Closes the impeller chamber of a submerged pump, lets the water in and holds the upper end of the shaft. Datum: the chamber's rim, z = 0, on the shaft's axis. Sizes in mm.

- Chamber: bore 50 down to z −3.5, then 48; outside 53.2. An O-ring 47 × 1.5 seals in the 50 bore.
- Two opposite lugs on its outside, 36 degrees long, radius 29, z −3.5 to −1.
- Outlet duct, 26.5 across, on the chamber's side midway between the lugs; it rises to z −4.4.
- Impeller: 40 across, straight open vanes, top at z −9.
- Shaft bush, rubber: 7.4 across, to be pressed into a seat of 7, z −5.5 to 0, with an 8.5 flange down to z −7.
- Above: a floor at z 10 with a foam washer, 36 outside, 23.4 inside, to be squeezed to 3.5. A lip 24.4 across comes down to z 3.5.
- Flow 1,600 l/h; 0.02 MPa inside; 5 N sideways on the bush.
- Opened by hand for cleaning, either way up.
- 30,000 a year.

Cleaning by hand calls for a quick lock, and the lugs offer a bayonet. Two ears hang outside them with lips that turn underneath. The cap goes on turned back by 45 degrees, where the ears, which reach down to z −5.8, pass between the lugs and the outlet duct. The cap's 22 mm eye is open, so pressure lifts it with 0.02 × π/4 × (50² − 22²) = 32 N, shared by both lips. Two wings, up to z 8.5, give the fingers a hold.

The spigot is 47.35 mm across. It leaves 1.325 mm for the 1.5 mm O-ring, a squeeze of 12%: enough to seal at this pressure and still easy to turn when greased.

The lid lies at z −7.5, 1.5 mm over the vanes. Over its 22 mm eye stands a three-armed spider with a 10.6 mm hub for the bush. That leaves about 265 mm², so the water enters at 1.7 m/s. A collar, 31 mm outside and 26 mm inside, rises to z 6.5, squeezes the washer and clears the lip.

I mould it in ASA. The core reaches through a window above each lip, so the tool needs no slides.

CAD program (CadQuery, mm):

```python
"""Pump cap. Its flange lies on z = 0, the chamber's rim. It locks clockwise under two lugs, is turned by its wings and pulled by its ears."""

import math
import cadquery as cq

DRAFT = 1
SHUT_OFF = 3.5  # draft where steel shuts on steel
PLAY = 0.3  # between mouldings that slide into each other
Z_DECK = 200  # a height in the whole product, from which FLOOR_Z, the floor over the cap, is measured
Z_TUB = 20  # underside of the housing in which the pump stands
FLOOR_Z = -72
TUB_WALL = 2
CHAMBER_D, CHAMBER_WALL, CHAMBER_TOP = 48, 2.6, 96
SPIGOT_SEAL_D = 47.35  # squeezes the cap's greased O-ring by 12%
LUG_Z = 92.5
LUG_R = 29
LUG_ARC = 36
CAN_FLOOR = 15.5
SHAFT_L = 83
BUSH_D = 7
BUSH_L = 7
BUSH_FLANGE_T = 1.5
BUSH_FLOOR = 1.5
EYE_D, CAP_WALL, COLLAR_D, COLLAR_BORE, SPIDER_HUB_D, CAP_RIB_T = 22, 2, 31, 26, 10.6, 1.6
WING_H, WING_T = 8.5, 2.4  # over the chamber's rim
SPONGE_D = 36
SPONGE_FITTED = 3.5
Z_PUMP = Z_TUB + TUB_WALL
CHAMBER_R = CHAMBER_D / 2 + CHAMBER_WALL
COLLAR_TOP = Z_DECK + FLOOR_Z - SPONGE_FITTED - Z_PUMP
SHAFT_Z = CAN_FLOOR + BUSH_FLANGE_T - BUSH_L + BUSH_FLOOR
UPPER_BUSH_Z = SHAFT_Z + SHAFT_L + BUSH_FLOOR - BUSH_L
LID_Z = UPPER_BUSH_Z + BUSH_FLANGE_T - CAP_WALL


def lean(height, angle=DRAFT):
    return abs(height) * math.tan(math.radians(angle))


def turned(points, arc=360):
    """A profile of (radius, height), revolved about z."""
    return cq.Workplane("XZ").polyline(points).close().revolve(arc, (0, 0, 0), (0, 1, 0))


def sector(profile, middle, arc):
    """A profile revolved through a sector about that direction."""
    return turned(profile, arc).rotate((0, 0, 0), (0, 0, 1), middle - arc / 2)


def wedge(r0, r1, start, arc, z):
    """The outline of a sector of a ring, lying at that height."""
    angles = [math.radians(start + k * arc / 2) for k in range(3)]
    inner, outer = [[(r * math.cos(a), r * math.sin(a)) for a in angles] for r in (r0, r1)]
    return (
        cq.Workplane("XY", origin=(0, 0, z))
        .moveTo(*inner[0])
        .lineTo(*outer[0])
        .threePointArc(outer[1], outer[2])
        .lineTo(*inner[2])
        .threePointArc(inner[1], inner[0])
        .close()
        .val()
    )


lid, top, catch = LID_Z - CHAMBER_TOP, COLLAR_TOP - CHAMBER_TOP, LUG_Z - PLAY - CHAMBER_TOP
spigot, ear, hub = SPIGOT_SEAL_D / 2, LUG_R + PLAY, UPPER_BUSH_Z + BUSH_FLANGE_T - CHAMBER_TOP
hub_top, low, span = hub + BUSH_L - BUSH_FLANGE_T, catch - CAP_WALL, LUG_ARC + 12

cap = turned([
    (EYE_D / 2 + 0.4, lid), (spigot - 0.4, lid), (spigot - 0.03, catch), (spigot + 0.03, 0), (CHAMBER_R + PLAY, 0), (CHAMBER_R + PLAY, CAP_WALL),
    (spigot - CAP_WALL + 0.2, CAP_WALL), (spigot - CAP_WALL, lid + CAP_WALL), (COLLAR_D / 2 + 0.2, lid + CAP_WALL), (COLLAR_D / 2, top),
    (COLLAR_BORE / 2 + 0.2, top), (COLLAR_BORE / 2, hub + 1.5), (EYE_D / 2, hub),
])
for middle in (0, 180):
    # an ear hangs outside each lug; its lip is formed through the window above it
    hanger = cq.Solid.makeLoft([
        wedge(CHAMBER_R, ear + CAP_WALL, middle - span / 2 - 0.3, span + 0.6, low),
        wedge(CHAMBER_R, ear + CAP_WALL - 0.15, middle - span / 2, span, CAP_WALL),
    ], True)
    cap = (
        cap.union(cq.Workplane(obj=hanger))
        .cut(sector([(CHAMBER_R + PLAY, catch), (ear, catch), (ear + 0.1, CAP_WALL), (CHAMBER_R + PLAY, CAP_WALL)], middle - 0.5, LUG_ARC + 1))
        .cut(sector([(CHAMBER_R + PLAY, low), (ear, low), (ear, 0), (CHAMBER_R + PLAY, 0)], middle - LUG_ARC / 2 - 4, 8))
    )
cap = cap.cut(turned([(CHAMBER_R - 1, low), (CHAMBER_R + PLAY + lean(low, SHUT_OFF), low), (CHAMBER_R + PLAY, 0), (CHAMBER_R - 1, 0)]))

# a wing stands on the closed end of each ear
reach, start = ear + CAP_WALL - 0.6, SPONGE_D / 2 + 1
wing_angle = (LUG_ARC + span) / 4
cap = cap.union(
    cq.Workplane("XY", origin=(0, 0, CAP_WALL))
    .polarArray((start + reach) / 2, wing_angle, 360, 2)
    .rect(reach - start - 2, WING_T - 2)
    .offset2D(1)
    .extrude(WING_H - CAP_WALL, taper=DRAFT)
)
cap = cap.union(
    cq.Workplane("XY", origin=(0, 0, lid + CAP_WALL))
    .polarArray((start + spigot) / 2 - 0.5, wing_angle, 360, 2)
    .rect(spigot - start, WING_T + 0.4)
    .extrude(-lid, taper=DRAFT)
)

# ribs, and the spider that holds the upper bush
cap = cap.union(
    cq.Workplane("XY", origin=(0, 0, lid + CAP_WALL))
    .polarArray((COLLAR_D / 2 + spigot - CAP_WALL) / 2, 90 + wing_angle, 360, 2)
    .rect(spigot - COLLAR_D / 2, CAP_RIB_T)
    .extrude(-lid, taper=DRAFT)
)
cap = cap.union(
    cq.Workplane("XY", origin=(0, 0, hub))
    .polarArray((SPIDER_HUB_D + COLLAR_BORE) / 4, 90, 360, 3)
    .rect((COLLAR_BORE - SPIDER_HUB_D) / 2 + 2, CAP_RIB_T)
    .extrude(hub_top - hub, taper=DRAFT)
)
cap = cap.union(turned([
    (BUSH_D / 2 + 0.1, hub), (SPIDER_HUB_D / 2, hub), (SPIDER_HUB_D / 2 - 0.15, hub_top + 0.5), (SPIDER_HUB_D / 2 - 1.2, hub_top + 1.5),
    (0, hub_top + 1.5), (0, hub_top), (BUSH_D / 2, hub_top),
]))

result = cap
```
